At each end of its stroke, an air cylinder's piston needs a quiet, springy stop. Two stops per cylinder make 10,000 a year.

- The seat in the end cover is a 54 mm bore, 2 mm deep, with a groove 55 mm wide and 1 mm high at its floor. The stop must hold itself there without glue or screws.
- The piston is flat and 62.6 mm wide. It must rest 3 mm above the seat's floor and never touch the cover's rim at 2 mm.
- At the rear end a 38 mm hub passes through the middle. At both ends air enters there, and must reach the whole piston face when the piston starts from rest.
- Each stop absorbs 1.3 J while 3,117 N of air force pushes on. The peak is about 9.8 kN.
- It works in lightly greased air from -20 to +80 °C.

A ring of thermoplastic polyurethane does the springing and the holding in one moulded piece. It is 3 mm thick, so it stands 1 mm above the cover's rim. The stop should use about 0.7 mm of that; the squeeze, hot and cold, is to be tested.

The ring spans 42 to 54 mm. After draft and notches its face has about 770 mm², so the 9.8 kN peak is 13 MPa. The 42 mm bore clears the hub by 2 mm all round.

Six notches, 3 mm wide and 0.8 mm deep, cross the face. Without them a resting piston could seal on the ring, and the air would first act on only the 42 mm circle, 44% of the bore's area.

A bead 0.4 mm high at the back snaps into the groove. Its sloped leading edge eases it in, and its square shoulder holds it and gives the mould its parting line. Both walls above have 0.1 mm of draft.

The model, in build123d:

```python
"""Cushion ring. Its back is z = 0; the bead snaps into the cover's groove."""

from build123d import *

CUSHION_OD = 54
CUSHION_ID = 42
CUSHION_T = 3  # stands 1 proud, and gives 0.7 under the hardest knock
CUSHION_BEAD = 0.4
CUSHION_BEAD_W = 0.8
CUSHION_DRAFT = 0.1
CUSHION_NOTCHES = 6  # let the air past a piston at rest
NOTCH_W = 3
NOTCH_DEPTH = 0.8
BASE = (Align.CENTER, Align.CENTER, Align.MIN)


def half_section(*points):
    """Half a round piece's section, from (radius, height) points."""
    with BuildSketch(Plane.XZ) as half:
        with BuildLine():
            Polyline(*points, close=True)
        make_face()
    return half.sketch


inner, outer, bead = CUSHION_ID / 2, CUSHION_OD / 2, CUSHION_BEAD_W
with BuildPart() as ring:
    revolve(half_section((inner, 0), (outer, 0), (outer + CUSHION_BEAD, CUSHION_BEAD), (outer + CUSHION_BEAD, bead), (outer, bead),
                         (outer - CUSHION_DRAFT, CUSHION_T), (inner + CUSHION_DRAFT, CUSHION_T)), Axis.Z)
    with Locations((0, 0, CUSHION_T - NOTCH_DEPTH)):
        with PolarLocations((inner + outer) / 2, CUSHION_NOTCHES):
            Box(outer - inner + 2, NOTCH_W, NOTCH_DEPTH, align=BASE, mode=Mode.SUBTRACT)

result = ring.part
```
